A carrier's track is tensioned by sliding its idler wheel along slots in two side plates. You are designing the spacer between each plate and the idler's bearing; four a machine, 160 a year.

Zero is the plate's inner face. The bearing is a 6004, with its outer face at 10 mm and an inner ring from 20 to 27 mm diameter. Only that ring may be touched, as the rest turns. The axle's end here is 15.9 mm thick. The slot is 16.8 mm wide and runs right across your part. The wheel's face, which turns, begins 9.5 mm from the plate.

With the lock nuts slack, the idler must slide freely. Tightened to 35 N m, an M10 nut clamps plate, spacer and bearing with about 17.5 kN. Mud and water reach the part.

The slot takes away much of the seat, so the clamping force decides the shape. A plain ring of 26 mm would keep only about 127 mm² beside the slot and press on it with 138 MPa. A flange of 36 mm keeps 436 mm² and brings that down to 40 MPa. It is 4 mm thick and ends more than 5 mm short of the turning wheel.

Beyond the flange the sleeve is 26 mm outside, inside the inner ring's 27, so it stays off the seal. Its section there carries 54 MPa, which S235 takes easily.

The length is 9.85 mm in a 10 mm gap. That leaves 0.15 mm for sliding, and the nut closes it by drawing the plate in. The 16.2 mm bore slips over the axle with 0.3 mm to spare.

It is turned in one piece from hollow bar, tumbled and zinc plated.

The model, in FreeCAD:

```python
"""Idler sleeve. z = 0 faces the plate."""

import FreeCAD as App
import Part
from FreeCAD import Vector

SLEEVE_L = 10
IDLER_SLEEVE = (16.2, 26, SLEEVE_L - 0.15)
IDLER_FLANGE = (36, 4)  # of the sleeve; it bears on the plate beside the slot


def ring(bore, outside, length):
    return Part.makeCylinder(outside / 2, length).cut(
        Part.makeCylinder(bore / 2, length + 2, Vector(0, 0, -1))
    )


sleeve = ring(*IDLER_SLEEVE).fuse(ring(IDLER_SLEEVE[0], *IDLER_FLANGE))

result = sleeve.removeSplitter()
Part.show(result)
```
